- Holds the gear train that turns one cleaning disc of a window robot; a lid closes it from above. 100,000 a year.
- Datum: the disc's axis; z from the glass.
- Chassis: floor at z 29, bore 18.3 mm with an 18 x 1.5 O-ring; screws from below at radius 29.7 mm, at 135, 215 and 310°; a 3.5 mm peg at (50.9, 31.8), 3 mm high.
- Output bush 10 x 13 x 8, its 16 mm flange at z 23.3 to 24.8. Output gear 49.1 mm across, from z 31.6.
- Idler pin 3 x 20 at (23.3, 16.9), from z 29; wheel 31.3 mm across.
- Motor and worm along y at x 41.9, z 43.4: can 27.7 mm; face plate 27.4 x 0.91 mm, its front at y -0.4, reaching 11 mm below and 5.2 mm above the axis; thrust bearing 9 x 4 from y 29.4.
- Peak: 2 N m out, 83 N at the gear, 28 N worm thrust.
- A circuit board lies above, from z 53.4.

Three axes must keep their distances under 83 N of tooth force, so the case is glass-filled nylon with 1.8 mm walls, moulded in one straight pull.

It ends at z 48.6, level with the motor plate's top edge. Motor and worm then drop in from above: the plate into a slot 1.4 mm wide that narrows to 1.1, the can into a cradle, and the bearing into a pocket 4.16 mm wide that takes thrust both ways. With their draft, the rooms still clear the gear by 1.1 mm and the wheel by 0.6 mm.

A 17.9 mm spigot carries the bush through the chassis. Its seat is 12.91 mm and stays as moulded. The idler pin goes into a hexagonal hole, 2.96 mm across flats: it crushes the flats and so doesn't split its 6.4 mm boss.

Three pillars take lid screws from above and chassis screws from below. The fourth takes a lid screw, and the peg below it sets the drive's angle.

The part in FreeCAD (millimetres):

```python
"""Gear case."""

import FreeCAD as App
import Part
from FreeCAD import Vector
from math import asin, cos, degrees, radians, sin, tan

BASE_Z = 27
WALL = 2
DRAFT = 1
CORE_DRAFT = 0.6
FLOOR_Z = BASE_Z + WALL
BOSS_D = 6
PILOT_D = 2.3
PILOT_DEPTH = 8.6
SPUR_M = 0.8
GEAR_TEETH = 60
PINION_TEETH = 12
WORM_M = 0.6
WHEEL_TEETH = 50
WORM_D = 7
LEAD_ANGLE = degrees(asin(WORM_M / WORM_D))  # of the worm, and the helix angle of its wheel
WORM_AXIAL_M = WORM_M / cos(radians(LEAD_ANGLE))
WORM_HUB_L = 5
WORM_L = 16
WORM_REACH = 17.3
WORM_MESH = (WORM_HUB_L + WORM_L) / 2
WHEEL_D = WORM_AXIAL_M * WHEEL_TEETH
WORM_SHOULDER = 23
TAIL_D = 9
TAIL_W = 4
TAIL_RELIEF = 7.2
SPUR_CENTRES, IDLER_ANGLE = SPUR_M * (GEAR_TEETH + PINION_TEETH) / 2, 36
IDLER = (SPUR_CENTRES * cos(radians(IDLER_ANGLE)), SPUR_CENTRES * sin(radians(IDLER_ANGLE)))
MOTOR_X, MOTOR_Z, PLATE_Y = IDLER[0] + (WHEEL_D + WORM_D) / 2, 43.4, IDLER[1] - WORM_REACH
MOTOR_D = 27.7
PLATE_W, PLATE_UP, PLATE_DOWN, PLATE_T = 27.4, 5.2, 11, 0.91  # up and down from the motor's axis
MOTOR_Y, WORM_Y = PLATE_Y - PLATE_T, IDLER[1] - WORM_MESH
TAIL_Y = WORM_Y + WORM_SHOULDER
CASE_WALL, CASE_Z, GEAR_ROOM_R, WHEEL_ROOM_R = 1.8, MOTOR_Z + PLATE_UP, 26, 16.4
WORM_ROOM, WORM_ROOM_Y, PILLAR_R = 11.4, TAIL_Y - 2, 29.7
PILLARS, WORM_PILLAR = [(PILLAR_R * cos(radians(a)), PILLAR_R * sin(radians(a))) for a in (135, 215, 310)], (MOTOR_X + 9, TAIL_Y + 2.4)
LID_SCREWS = PILLARS + [WORM_PILLAR]
PEG_D = 3.6
LOWER_BUSH = (10, 13, 8)
BUSH_TIGHT = 0.09
SPIGOT_D = 18
SPIGOT_Z = 24.8
PINION_Z = 31.9
PIN_D = 3
PIN_SEAT_TIGHT = 0.04
UP = Vector(0, 0, 1)


def drafted(plan, root, tip, angle=DRAFT):
    """Extrudes the underside of a plan from the height root to the height tip, narrowing by the draft."""
    wire = min(plan.Faces, key=lambda f: f.CenterOfMass.z).OuterWire
    edges = wire.OrderedEdges
    points = [v.Point for v in wire.OrderedVertexes]
    if sum(p.x * q.y - q.x * p.y for p, q in zip(points, points[1:] + points[:1])) < 0:
        edges, points = edges[::-1], points[:1] + points[:0:-1]  # counterclockwise
    ends = points[1:] + points[:1]
    inset = lean(abs(tip - root), angle)

    def at(p, z):
        return Vector(p.x, p.y, z)

    # directions into the plan at both ends of each edge
    normals = []
    for edge, p, q in zip(edges, points, ends):
        if isinstance(edge.Curve, Part.Circle):
            centre = at(edge.Curve.Center, p.z)
            normals.append([(centre - p).normalize(), (centre - q).normalize()])
        else:
            n = Vector(p.y - q.y, q.x - p.x, 0).normalize()
            normals.append([n, n])

    # where the edges end and start at the tip; inside corners open into a cone
    arrive, leave, inside = [], [], []
    for i, p in enumerate(points):
        before, after = normals[i - 1][1], normals[i][0]
        inside.append(before.cross(after).z < -1e-4)
        if inside[i]:
            arrive.append(at(p + before * inset, tip))
            leave.append(at(p + after * inset, tip))
        else:
            mitre = at(p + (before + after) * (inset / (1 + before.dot(after))), tip)
            arrive.append(mitre)
            leave.append(mitre)

    faces, root_edges, tip_edges = [], [], []
    for i, edge in enumerate(edges):
        p, q = at(points[i], root), at(ends[i], root)
        a, b = leave[i], arrive[(i + 1) % len(edges)]
        if inside[i]:
            before, after = normals[i - 1][1], normals[i][0]
            middle = at(p + (before + after).normalize() * inset, tip)
            tip_edges.append(Part.Arc(arrive[i], middle, a).toShape())
            faces.append(Part.makeLine(p, a).revolve(p, UP, degrees(before.getAngle(after))))
        if isinstance(edge.Curve, Part.Circle):
            centre = at(edge.Curve.Center, root)
            middle = at(edge.valueAt((edge.FirstParameter + edge.LastParameter) / 2), root)
            inner = at(middle + (centre - middle).normalize() * inset, tip)
            root_edges.append(Part.Arc(p, middle, q).toShape())
            tip_edges.append(Part.Arc(a, inner, b).toShape())
            sweep = degrees(abs(edge.LastParameter - edge.FirstParameter))
            faces.append(Part.makeLine(p, a).revolve(centre, UP, sweep))
        else:
            root_edges.append(Part.makeLine(p, q))
            tip_edges.append(Part.makeLine(a, b))
            faces.append(Part.Face(Part.makePolygon([p, q, b, a, p])))
    faces += [Part.Face(Part.Wire(root_edges)), Part.Face(Part.Wire(tip_edges))]

    skin = Part.makeCompound(faces)
    skin.sewShape()
    shell = skin.Shells[0]
    body = Part.Solid(shell)
    if body.Volume < 0:
        shell.reverse()
        body = Part.Solid(shell)
    return body


def posts(places, d, root, tip, angle=DRAFT):
    """Round bosses or pockets, d across at the tip and wider by the draft at the root."""
    height = abs(tip - root)
    radii = (d / 2 + height * tan(radians(angle)), d / 2)
    if tip < root:
        radii = radii[::-1]
    return Part.makeCompound([Part.makeCone(radii[0], radii[1], height, Vector(x, y, min(root, tip))) for x, y in places])


def pilots(places, mouth, end, d=PILOT_D):
    """Cored holes for tapping screws, a little over d at the mouth and drafted from there."""
    return posts(places, d + 0.1 - 2 * lean(abs(end - mouth), CORE_DRAFT), mouth, end, CORE_DRAFT)


def patch(x0, y0, x1, y1, corner=0):
    """A rectangle between two corners, as a plate 1 thick."""
    if not corner:
        return Part.makeBox(x1 - x0, y1 - y0, 1, Vector(x0, y0, 0))
    arcs = [
        Part.makeCircle(corner, Vector(x, y, 0), UP, a, a + 90)
        for x, y, a in (
            (x1 - corner, y1 - corner, 0),
            (x0 + corner, y1 - corner, 90),
            (x0 + corner, y0 + corner, 180),
            (x1 - corner, y0 + corner, 270),
        )
    ]
    edges = []
    for arc, following in zip(arcs, arcs[1:] + arcs[:1]):
        edges += [arc, Part.makeLine(arc.valueAt(arc.LastParameter), following.valueAt(following.FirstParameter))]
    return Part.Face(Part.Wire(edges)).extrude(UP)


def hexagon(flats):
    r = flats / 2 / cos(radians(30))
    return Part.Face(Part.makePolygon([Vector(r * cos(radians(a)), r * sin(radians(a)), 0) for a in range(0, 361, 60)]))


def lean(height, angle):
    return height * tan(radians(angle))


def gear_room(grow=0):
    """The plan of the room round gear, worm wheel and worm."""
    # turned so that the cylinder's seam is inside the room
    gear = Part.makeCylinder(GEAR_ROOM_R + grow, 1).rotated(Vector(0, 0, 0), UP, IDLER_ANGLE)
    wheel = Part.makeCylinder(WHEEL_ROOM_R + grow, 1, Vector(IDLER[0], IDLER[1], 0))
    worm = patch(MOTOR_X - WORM_ROOM - grow, PLATE_Y - grow, MOTOR_X + WORM_ROOM + grow, WORM_ROOM_Y + grow, 0.6 + grow)
    return gear.multiFuse([wheel, worm]).removeSplitter()


def pillar_plan(x, y):
    """A slot that reaches from the gear room's wall round a pillar."""
    r = (BOSS_D + 0.8) / 2
    end = Vector(x, y, 0)
    start = end * 0.8
    out = Vector(x, y, 0).normalize()
    side = Vector(-out.y, out.x, 0) * r
    edges = [
        Part.makeLine(start - side, end - side),
        Part.Arc(end - side, end + out * r, end + side).toShape(),
        Part.makeLine(end + side, start + side),
        Part.makeLine(start + side, start - side),
    ]
    return Part.Face(Part.Wire(edges)).extrude(UP)


def case_outline():
    parts = [patch(GEAR_ROOM_R - 4, MOTOR_Y - 2.5, MOTOR_X + PLATE_W / 2 + 2, PLATE_Y + 2, 1.5)]
    for x, y in PILLARS:
        parts.append(pillar_plan(x, y))
    parts.append(patch(MOTOR_X - TAIL_D / 2 - 2.4, IDLER[1], MOTOR_X + WORM_ROOM + CASE_WALL, TAIL_Y + TAIL_W + 2.4, 2))
    return gear_room(CASE_WALL).multiFuse(parts).removeSplitter()


def cradle(d, y0, y1, foot=0):
    """A notch on the motor's axis that something round drops into; with a foot, it is open below by that width."""
    r = d / 2

    def point(x, z):
        return Vector(MOTOR_X + x, y0, MOTOR_Z + z)

    left, right = point(-r, 0), point(r, 0)
    edges = [
        Part.Arc(left, point(0, -r), right).toShape(),
        Part.makeLine(right, point(r + 0.3, PLATE_UP)),
        Part.makeLine(point(r + 0.3, PLATE_UP), point(-r - 0.3, PLATE_UP)),
        Part.makeLine(point(-r - 0.3, PLATE_UP), left),
    ]
    notch = Part.Face(Part.Wire(edges)).extrude(Vector(0, y1 - y0, 0))
    if foot:
        corners = [(-foot / 2 - 0.8, 0), (-foot / 2, -r - 1), (foot / 2, -r - 1), (foot / 2 + 0.8, 0), (-foot / 2 - 0.8, 0)]
        opening = Part.Face(Part.makePolygon([point(x, z) for x, z in corners]))
        notch = notch.fuse(opening.extrude(Vector(0, y1 - y0, 0))).removeSplitter()
    return notch


def motor_cradle(depth):
    return cradle(MOTOR_D + 0.4, MOTOR_Y - depth, MOTOR_Y + 0.1, MOTOR_D / 2)


def make_gear_case():
    floor, seat, plate_z = FLOOR_Z + CASE_WALL, LOWER_BUSH[1] - BUSH_TIGHT, MOTOR_Z - PLATE_DOWN
    case = drafted(case_outline(), CASE_Z, FLOOR_Z)
    case = case.cut(drafted(gear_room(), CASE_Z, floor))
    case = case.fuse(posts([(0, 0)], SPIGOT_D - 0.1, FLOOR_Z, SPIGOT_Z + 0.6, 0.7))
    case = case.fuse(posts([(0, 0)], SPIGOT_D - 1.1, SPIGOT_Z + 0.6, SPIGOT_Z, 39)).removeSplitter()
    case = case.cut(Part.makeCylinder(seat / 2, floor - SPIGOT_Z, Vector(0, 0, SPIGOT_Z)))
    case = case.cut(posts([(0, 0)], seat, SPIGOT_Z, SPIGOT_Z + 0.4, 45))
    case = case.fuse(posts([IDLER], 6.4, floor, PINION_Z - 0.2)).removeSplitter()
    # the pin crushes the flats of a hexagonal hole, and so can't split its boss; the lid holds its other end
    pin_seat = hexagon(PIN_D - PIN_SEAT_TIGHT).extrude(Vector(0, 0, PINION_Z - FLOOR_Z))
    case = case.cut(pin_seat.translated(Vector(IDLER[0], IDLER[1], FLOOR_Z)))
    # the slot for the motor's plate, and the cradle behind it
    case = case.cut(drafted(patch(MOTOR_X - PLATE_W / 2 - 0.25, MOTOR_Y - 0.25, MOTOR_X + PLATE_W / 2 + 0.25, PLATE_Y + 0.25), CASE_Z, plate_z, CORE_DRAFT))
    case = case.cut(drafted(patch(MOTOR_X - WORM_ROOM, PLATE_Y - 0.5, MOTOR_X + WORM_ROOM, PLATE_Y + 2), CASE_Z, plate_z))
    case = case.cut(motor_cradle(3))
    # the pocket that takes the worm's thrust both ways, cored from below
    case = case.cut(cradle(TAIL_D + 0.1, TAIL_Y - 0.08, TAIL_Y + TAIL_W + 0.08))
    case = case.cut(cradle(TAIL_RELIEF, WORM_ROOM_Y - 1, TAIL_Y + TAIL_W + 0.7))
    case = case.cut(drafted(patch(MOTOR_X - 4.6, WORM_ROOM_Y + 1.7, MOTOR_X + 5.4, TAIL_Y + TAIL_W + 0.4, 1), FLOOR_Z, MOTOR_Z - TAIL_D / 2 - CASE_WALL))
    case = case.cut(pilots(LID_SCREWS, CASE_Z, CASE_Z - PILOT_DEPTH))
    case = case.cut(pilots(PILLARS, FLOOR_Z, FLOOR_Z + PILOT_DEPTH))
    case = case.cut(pilots([WORM_PILLAR], FLOOR_Z, FLOOR_Z + PILOT_DEPTH, PEG_D + 0.25))
    return case.removeSplitter()


result = make_gear_case()
Part.show(result)
```
